The base is the fixed foot of a palletizing robot, 300 a year, and passes 45 kN m from the first joint to the stand; all heights here are from its underside, on the joint's upright axis. The joint's reducer sits at 145 mm with a 200 mm spigot and twelve M16 threads on a 410 mm circle, and the stand offers eight M24 threads on a 740 mm circle, in pairs 16° apart centred on the diagonals, with 25 mm guide sleeves at 45° and 225°. A 60 mm stop pin, leaning 14° outwards, enters 320 mm ahead of the axis at 128 mm and is pushed sideways with 70 kN some 170 mm higher, while cables come in at the rear, within 750 mm of the axis, go down into the stand and return up the axis; the robot sweeps everything above 280 mm.

Bolt seats, a reducer seat, a cable room and a pin socket in one stiff piece call for a casting. At 300 a year that means a sand casting, in ductile iron because the stop pin's blow is a shock.

The underside is hollow and ribbed, with a 35 mm floor left under the reducer. Each M24 bolt sees about 4 × 45 / (8 × 0.74) = 30 kN, and clamps through 91 mm of solid iron. One guide sleeve gets a reamed hole and the other a slot that points at it, so the two can't fight.

The pin's socket is 90 mm deep in a solid boss, which spreads its load. At the rear a box with 12 mm side walls takes the connectors, and one long opening leads the lines from it to the hollow underside. Feet, reducer seat and box top are milled; the outer walls keep their 1.5° draft.

The model, in build123d:

```python
"""Base."""

import math
from collections import namedtuple
from functools import cache
from build123d import *

Holes = namedtuple("Holes", "kind side at spots d depth")
PITCH = {3: 0.5, 4: 0.7, 5: 0.8, 6: 1, 8: 1.25, 9.73: 0.907, 10: 1.5, 12: 1.75, 13.16: 1.337, 16: 2, 20: 2.5, 24: 3, 25: 1.5, 36: 3}


def polar(r, angle, centre=(0, 0)):
    return (centre[0] + r * math.cos(math.radians(angle)), centre[1] + r * math.sin(math.radians(angle)))


def ring(r, count, start=0, centre=(0, 0)):
    return [polar(r, start + 360 * k / count, centre) for k in range(count)]


def grid(us, vs):
    return [(u, v) for u in us for v in vs]


def corners(u0, u1, v0, v1, r=0):
    return [(u0, v0, r), (u1, v0, r), (u1, v1, r), (u0, v1, r)]


CENTRE = (0, 0)
EVERYWHERE = corners(-1500, 1500, -1500, 1500)
DRAFT, STOCK, LEAD_IN = 1.5, 4, 0.8
SLIP = 0.1
DOWEL = (8, 20)
SLOT_PLAY = 1
GAUGE = 8


def hole_and_slot(side, at, spots, depth, d=DOWEL[0]):
    """What goes over two dowels: a reamed hole for the first, and for the second a slot that points at the first."""
    first, second = map(Vector, spots)
    ends = [tuple(second + (second - first).normalized() * s * SLOT_PLAY)[:2] for s in (-1, 1)]
    return [Holes("ream", side, at, spots[:1], d, depth), Holes("slot", side, at, ends, d, depth)]


FOOT_CIRCLE = 370
FOOT_BOLTS = ring(FOOT_CIRCLE, 4, 37) + ring(FOOT_CIRCLE, 4, 53)
GUIDES = ring(FOOT_CIRCLE, 2, 45)
BASE_PARTING, BASE_DECK, BASE_TOP, BOX_TOP, BASE_REAR, BASE_CEILING = 18, 94, 145, 204, -674, 110
BASE_PLAN = [(-680, -360, 20), (220, -360, 50), (360, -220, 50), (360, 220, 50), (220, 360, 50), (-680, 360, 20)]
BOX_PLAN = corners(-680, -330, -360, 360, 20)
BOX_WALL, BOX_FLOOR, BOX_MOUTH = 12, 30, corners(-630, -380, -200, 200, 30)
BASE_HOLLOW = [(-329, -344, 20), (213, -344, 34), (344, -213, 34), (344, 213, 34), (213, 344, 34), (-329, 344, 20)]
BASE_GATE = 364
BOLT_SEAT = Holes("spot", "+Z", BASE_DECK, FOOT_BOLTS, 48, 3)
CARRIER1_HOLES = Holes("drill", "-Z", BASE_CEILING, ring(205, 12), 17.5, 36)
LID_THREADS = Holes("tap", "+Z", BOX_TOP, grid((-645, -365), (-215, 0, 215)) + grid([-505], (-215, 215)), 6, 18)
PANEL_THREADS = Holes("tap", "-X", BASE_REAR, grid((-170, 170), (55, 160)), 6, 19)
BASE_POSTS = Holes("tap", "+Z", BOX_FLOOR, grid([-440], (24, -24)), 8, 16)
BOX_FRONT, BOX_WAY = BOX_PLAN[1][0], 57
BOX_WINDOW, PANEL_MOUTH = [(y, BOX_WAY, 22) for y in (-45, 45)], corners(-150, 150, 55, 160, 15)
EARTH_THREAD = Holes("tap", "+Z", BOX_FLOOR, [(-560, 140)], 6, 16)
EARTH_BAR = (-600, 30)
EARTH_PITCH = 9
EARTH_WAYS = 10
EARTH_ROW = [EARTH_PITCH * (k - (EARTH_WAYS - 1) / 2) for k in range(EARTH_WAYS)]
EARTH_BAR_THREADS = Holes("tap", "+Z", BOX_FLOOR, ring(EARTH_ROW[-1] + 12, 2, 90, EARTH_BAR), 6, 16)
BASE_TOOLING = Holes("drill", "+Z", BASE_DECK, grid([-130], (-325, 325)) + grid([325], (-130, 130)), 8, 15)
STOP_BOSS, STOP_SET = corners(262, 359, -60, 60, 45), Holes("tap", "+Y", 59, [(316, 113)], 8, 33)
SIDE_THREADS = Holes("tap", "-Y", BASE_PLAN[0][1], grid([-50], (45, 75)), 8, 21)  # for a cable bracket
BASE_GAUGE = Holes("ream", "+Z", BOX_TOP, [(-343, 0)], GAUGE, 9)
GUIDE_HOLE, GUIDE_SLOT = hole_and_slot("-Z", 0, GUIDES, 18, 25)
BASE_HOLES = [
    BOLT_SEAT, Holes("drill", "+Z", BASE_DECK - 3, FOOT_BOLTS, 25, BASE_DECK), GUIDE_HOLE, CARRIER1_HOLES,
    Holes("seat", "+Z", BASE_TOP, [CENTRE], 200 + 2 * SLIP, 9), Holes("seat", "+Z", BASE_TOP - 9, [CENTRE], 170, 7), LID_THREADS, PANEL_THREADS, EARTH_THREAD, EARTH_BAR_THREADS, STOP_SET, BASE_POSTS, BASE_TOOLING, BASE_GAUGE, SIDE_THREADS, GUIDE_SLOT]
PANEL_PLAN = corners(-185, 185, 40, 175, 8)
STOP_SEAT, STOP_LEAN, STOP_SHANK, STOP_DEPTH = (320, 0, 128), 14, 30, 90
STOP_PLACE = Pos(STOP_SEAT) * Rot(0, STOP_LEAN, 0)


def level(axis, h):
    """The plane across an axis; its sketches read (y, z), (x, z) or (x, y)."""
    return {"X": Plane.YZ.offset(h), "Y": Plane.XZ.offset(-h), "Z": Plane.XY.offset(h)}[axis[-1]]


def way(side):
    return Vector(*(float(side[-1] == a) for a in "XYZ")) * (-1 if side[0] == "-" else 1)


def place(side, h, spot=CENTRE):
    """A location on a face, with z pointing to that side."""
    plane = level(side, h)
    return Location(Plane(plane.from_local_coords(spot), x_dir=plane.x_dir, z_dir=way(side)))


def shifted(a, b, c, inset):
    """Corner b moved to the left of the way a, b, c, and the angle by which that way turns left."""
    u, v = (b - a).normalized(), (c - b).normalized()
    turn = math.atan2(u.cross(v).Z, u.dot(v))
    return b + Vector(0, 0, 1).cross(u + v).normalized() * (inset / math.cos(turn / 2)), turn


def outline(plan, inset=0):
    """A face from corners (u, v, radius), anticlockwise."""
    points, stops = [Vector(*c[:2]) for c in plan], []
    for k, corner in enumerate(plan):
        a, b, c = points[k - 1], points[k], points[(k + 1) % len(plan)]
        tip, turn = shifted(a, b, c, inset)
        r = max(corner[2] - math.copysign(1, turn) * inset, 1) if corner[2:] and corner[2] else 0
        leg = r * math.tan(abs(turn) / 2)
        stops.append((tip - (b - a).normalized() * leg, tip + (c - b).normalized() * leg, -math.copysign(r, turn)))
    with BuildLine() as rim:
        for before, (start, end, r) in zip(stops[-1:] + stops, stops):
            Line(before[1], start)
            if r:
                RadiusArc(start, end, r)
    return Face(Wire(rim.edges()))


def belt(wheels, inset=0):
    """The face inside a belt round circles (u, v, radius), anticlockwise."""
    wheels = [(Vector(u, v), r - inset) for u, v, r in wheels]
    pairs = list(zip(wheels, wheels[1:] + wheels[:1]))
    normals = [math.degrees(math.atan2((b - a).Y, (b - a).X) - math.acos((ra - rb) / (b - a).length)) for (a, ra), (b, rb) in pairs]
    with BuildLine() as rim:
        for ((a, ra), (b, rb)), before, n in zip(pairs, normals[-1:] + normals, normals):
            CenterArc(a, ra, before, (n - before) % 360)
            Line(a + Vector(polar(ra, n)), b + Vector(polar(rb, n)))
    return Face(Wire(rim.edges()))


def disc(r, spot=CENTRE):
    return Face(Wire.make_circle(r, Plane((*spot, 0))))


def chamfered(profile):
    """The points (r, h) of a turned profile; a third number chamfers that corner."""
    points = []
    for k, corner in enumerate(profile):
        here = Vector(*corner[:2])
        near = [Vector(*profile[(k + s) % len(profile)][:2]) for s in (-1, 1)]
        points += [here + (n - here).normalized() * corner[2] for n in near] if corner[2:] else [here]
    return [(p.X, p.Y) for p in points]


def prism(axis, a, b, face, mode=Mode.ADD):
    extrude(level(axis, a) * face, amount=b - a, dir=way(axis), mode=mode)


def turned(profile, axis="Z", spot=CENTRE, mode=Mode.ADD):
    with BuildPart(mode=Mode.PRIVATE) as body:
        with BuildSketch(Plane.XZ):
            Polygon(*chamfered(profile), align=None)
        revolve(axis=Axis.Z)
    add(place(axis, 0, spot) * body.part, mode=mode)


def pad(axis, a, b, face, edge=0, mode=Mode.ADD):
    """A drafted boss that narrows from a to b, with its far edge rounded."""
    with BuildPart(mode=Mode.PRIVATE) as boss:
        extrude(face, amount=abs(b - a), dir=(0, 0, 1), taper=DRAFT)
        if edge:
            fillet(boss.edges().group_by(Axis.Z)[-1], edge)
    plane = level(axis, a)
    add(plane * (boss.part if plane.z_dir.dot(way(axis[-1])) * (b - a) > 0 else boss.part.mirror(Plane.XY)), mode=mode)


def tap_drill(d):
    return round(d - PITCH[d] + 0.01, 1)


def drill(*sets, turn=Pos()):
    """Cuts sets of holes as their tools leave them."""
    tools = []
    for kind, side, at, spots, d, depth in sets:
        if kind == "slot":
            tools.append(turn * Solid.extrude(level(side, at) * belt([(*spot, d / 2) for spot in spots]), -way(side) * depth))
            continue
        r, cone = d / 2, math.tan(math.radians(31)) * (d <= 25 and kind not in ("seat", "spot"))
        wall = [(r + LEAD_IN, 2), (r + LEAD_IN, 0), (r, -LEAD_IN), (r, -depth)] if kind == "seat" else [(r, 2), (r, -depth)]
        if kind == "tap":
            r = tap_drill(d) / 2
            wall += [(r, -depth), (r, -depth - 2 * PITCH[d])]
        elif kind == "ream":
            wall[-1] = (r, -depth - 1)
        with BuildPart(mode=Mode.PRIVATE) as tool:
            turned([(0, 2), *wall, (0, wall[-1][1] - r * cone)])
        tools += [turn * place(side, at, spot) * tool.part for spot in spots]
    add(tools, mode=Mode.SUBTRACT)


def pierce(axis, a, b, spots, d):
    extrude([level(axis, a) * disc(d / 2, spot) for spot in spots], amount=b - a, dir=way(axis), mode=Mode.SUBTRACT)


def skim(side, at, face, high=STOCK + 1):
    """Machines the stock off a face."""
    prism(side[-1], at, at + high * (-1 if side[0] == "-" else 1), face, Mode.SUBTRACT)


def cast(body, room):
    add(body())
    add(room(), mode=Mode.SUBTRACT)


@cache
def base_body():
    with BuildPart() as body:
        pad("Z", BASE_PARTING, BASE_DECK, outline(BASE_PLAN), 8)
        pad("Z", BASE_PARTING, BOX_TOP + STOCK, outline(BOX_PLAN))
        turned([(0, 80), (335, 80), (335, BASE_DECK + 2), (258, 124), (252, BASE_TOP + STOCK), (0, BASE_TOP + STOCK)])
        pad("Z", 80, STOP_SEAT[2], outline(STOP_BOSS, 1))
        pad("Z", BASE_PARTING, 44, outline(corners(340, BASE_GATE + STOCK, -45, 45, 3)))
        for a, b in zip(FOOT_BOLTS[:4], FOOT_BOLTS[4:]):
            pad("Z", BASE_PARTING, -STOCK, belt([(*a, 42), (*b, 42)]))
    return body.part


@cache
def base_room():
    """The ribbed underside, the cable window and the connector box"""
    with BuildPart() as room:
        pad("Z", BASE_PARTING, BASE_DECK - 13, outline(BASE_HOLLOW), 8)
        turned([(0, 60), (305, 60), (305, 82), (232, BASE_CEILING - STOCK), (0, BASE_CEILING - STOCK)])
        for angle in (45, 135, 225, 315):
            prism("Z", 0, BASE_CEILING, Rot(0, 0, angle) * outline(corners(236, 480, -8, 8, 6)), Mode.SUBTRACT)
        for x, y in FOOT_BOLTS:
            prism("Z", 0, BASE_CEILING, belt([(x, y, 22), (1.25 * x, 1.25 * y, 8)]), Mode.SUBTRACT)
        pierce("Z", 0, 36, GUIDES, 44)
        prism("Z", 0, BASE_CEILING, outline(STOP_BOSS), Mode.SUBTRACT)
        prism("Z", 60, BASE_TOP + 2 * STOCK, disc(68))
        prism("X", BOX_FRONT - 20, BOX_FRONT + 15, belt(BOX_WINDOW))
        pad("Z", BOX_FLOOR, BOX_TOP - 14, outline(corners(-662, BOX_FRONT - BOX_WALL, BOX_WALL - 360, 360 - BOX_WALL, 20)), 8)
        prism("Z", 150, BOX_TOP + 2 * STOCK, outline(BOX_MOUTH))
        prism("X", -690, -640, outline(PANEL_MOUTH))
        prism("X", -690, BASE_REAR, outline(PANEL_PLAN, -5))
    return room.part


with BuildPart() as base:
    cast(base_body, base_room)
    skim("-Z", 0, outline(EVERYWHERE))
    skim("+Z", BOX_TOP, outline(EVERYWHERE))
    skim("+Z", BASE_TOP, disc(270))
    skim("-Z", BASE_CEILING, disc(224))
    skim("+X", BASE_GATE, outline(EVERYWHERE))
    with Locations(STOP_PLACE):
        Cylinder(STOP_SHANK, 2 * STOP_DEPTH, mode=Mode.SUBTRACT)
    drill(*BASE_HOLES)

result = base.part
```
